Design the rail that forms the bridge of a small gantry and guides its tool carriage; 25 a year, indoors, never lubricated. Measure from its drive end, centre line and back face. The carriage has dry liners for two 10 mm round tracks, 74 mm apart and 28 mm from the back face, and its middle travels from 71 to 511 mm. A 16 mm wide belt returns inside the rail, 10 to 13 mm from the back face. Supports behind it take M5 nuts for slot 5, on lines 27 mm either side of centre, at 26, 40, 592 and 606 mm. Each end takes a housing with two M4 screws, 16 mm either side of centre and 5.5 mm from the back. A home switch sits on the upper flank, with M3 screws at 42 and 52 mm, and an end stop on the lower flank, with M3 screws at 573.5 and 583.5 mm; all four are 14.5 mm from the back face. The rail stands on edge and carries 2.9 kg.

Tracks, belt channel and nut slots all run the full length, so one 6063 extrusion gives them together; sawing, drilling and tapping in a jig finish it. Hard anodising gives the dry liners a wear surface, and the tracks are gauged afterwards.

The base is 76 mm wide and 17.5 mm high. A 20 x 13.5 mm channel clears the returning belt by 2 mm at each edge. Two slots in the back take the support nuts anywhere along the rail, and the M4 screw ports are part of the section. A groove 4 mm deep in each flank can key the end stop.

At 650 mm the rail reaches 44 mm past the last support screw. On edge, the two tracks alone give 2 × 78.5 × 37² = 215,000 mm⁴. Over the 566 mm between supports, 28 N then sags it by less than 0.01 mm.

The part in CadQuery (millimetres):

```python
"""Y rail, drawn lying on its back: x from the drive end, y from the centre line toward the upper flank, z from the back face."""

import cadquery as cq

PITCH = {3: 0.5, 4: 0.7, 5: 0.8, 6: 1, 8: 1.25}
TAP_DRILL = {3: 2.5, 4: 3.3, 5: 4.2, 6: 5, 8: 6.8}
SLOT = (5.2, 1.8, 11.5, 3.2, 6.5)  # opening, lip, width, depth of its sides, depth
RAIL_L = 650
TRACK_D, TRACK_Z, BASE_H = 10, 28, 17.5
TRACK = 37  # half the distance of the tracks
BASE = 38  # half the rail's base
PORT_Y, PORT_Z = 16, 5.5  # screw ports of the rail
GROOVE_Z, GROOVE_H, GROOVE_DEEP = 7, 5, 4
BACK_SLOT = 27
SLIDE_X = 33
SLIDE_L = 29
RANGE = (-158, 282)
SWITCH_AT = 44
SWITCH_Z = 12.2
SWITCH_HOLES = ((-8, 2.3), (2, 2.3))
BUFFER_L = 8
OVERRUN = 2
END_STOP_L = 20
END_STOP_SCREWS = (5, 15)
FLANK_SCREW_Z = 14.5
TOOL_X = 247
Y_RAIL_X = 18
CARRIAGE_AT = TOOL_X - Y_RAIL_X
EAST = (1, 0, 0)
WEST = (-1, 0, 0)
NORTH = (0, 1, 0)
SOUTH = (0, -1, 0)
SIDES = (-1, 1)


def both_sides(half):
    """A closed outline from its right half."""
    return half + [(-x, y) for x, y in reversed(half) if x]


def blind_threads(body, plane, points, d, depth):
    return (
        body.copyWorkplane(cq.Workplane(plane))
        .pushPoints(points)
        .hole(d, depth)
        .copyWorkplane(cq.Workplane(plane))
        .pushPoints(points)
        .hole(TAP_DRILL[d], depth + 2 * PITCH[d])
    )


def t_slot(y):
    """The groove of a slotted profile, from its face at z = 0 upward."""
    opening, lip, width, side, depth = SLOT
    points = both_sides([
        (opening / 2, -1),
        (opening / 2, lip),
        (width / 2, lip),
        (width / 2, side),
        (width / 2 - depth + side, depth),
    ])
    return cq.Workplane("YZ", origin=(0, y, 0)).polyline(points).close().extrude(RAIL_L)


profile = both_sides([
    (BASE, 0),
    (BASE, GROOVE_Z),
    (BASE - GROOVE_DEEP, GROOVE_Z),
    (BASE - GROOVE_DEEP, GROOVE_Z + GROOVE_H),
    (BASE, GROOVE_Z + GROOVE_H),
    (BASE, BASE_H),
    (TRACK - 3, BASE_H),
    (TRACK - 1.6, TRACK_Z - 4),
    (TRACK - 4.5, TRACK_Z),
    (TRACK - 8, BASE_H),
])
tracks = (
    cq.Workplane("YZ")
    .pushPoints([(side * TRACK, TRACK_Z) for side in SIDES])
    .circle(TRACK_D / 2)
    .extrude(RAIL_L)
)
rail = cq.Workplane("YZ").polyline(profile).close().extrude(RAIL_L).union(tracks)

# way of the belt's return run
belt_way = (
    cq.Workplane("YZ", origin=(0, 0, BASE_H / 2))
    .rect(20, BASE_H - 4)
    .extrude(RAIL_L)
    .edges("|X")
    .fillet(1)
)
rail = rail.cut(belt_way)

ports = [(side * PORT_Y, PORT_Z) for side in SIDES]
rail = rail.cut(cq.Workplane("YZ").pushPoints(ports).circle(TAP_DRILL[4] / 2).extrude(RAIL_L))

for side in SIDES:
    chamber = (
        cq.Workplane("YZ", origin=(0, side * (12 + BASE - 9.5) / 2, (9.5 + BASE_H - 2) / 2))
        .rect(BASE - 9.5 - 12, BASE_H - 2 - 9.5)
        .extrude(RAIL_L)
        .edges("|X")
        .fillet(1)
    )
    rail = rail.cut(chamber).cut(t_slot(side * BACK_SLOT))

# screw ports opened up at both ends
near_end = cq.Plane(origin=(0, 0, 0), xDir=SOUTH, normal=WEST)
far_end = cq.Plane(origin=(RAIL_L, 0, 0), xDir=NORTH, normal=EAST)
for end in (near_end, far_end):
    rail = rail.copyWorkplane(cq.Workplane(end)).pushPoints(ports).hole(4, 12)

# The home switch sits on the rail's upper flank.
switch_place = cq.Plane(origin=(SWITCH_AT, BASE, SWITCH_Z), xDir=WEST, normal=NORTH)
rail = blind_threads(rail, switch_place, SWITCH_HOLES, 3, 7.8)

# The end stop, on the lower flank, is where a slide would meet a buffer, just past the far end of the range.
middle = CARRIAGE_AT + RANGE[1] + OVERRUN + SLIDE_X + SLIDE_L / 2 + BUFFER_L + END_STOP_L / 2
end_stop_place = cq.Plane(origin=(middle - END_STOP_L / 2, -BASE, 0), xDir=EAST, normal=SOUTH)
rail = blind_threads(rail, end_stop_place, [(x, FLANK_SCREW_Z) for x in END_STOP_SCREWS], 3, 7.8)

result = rail
```
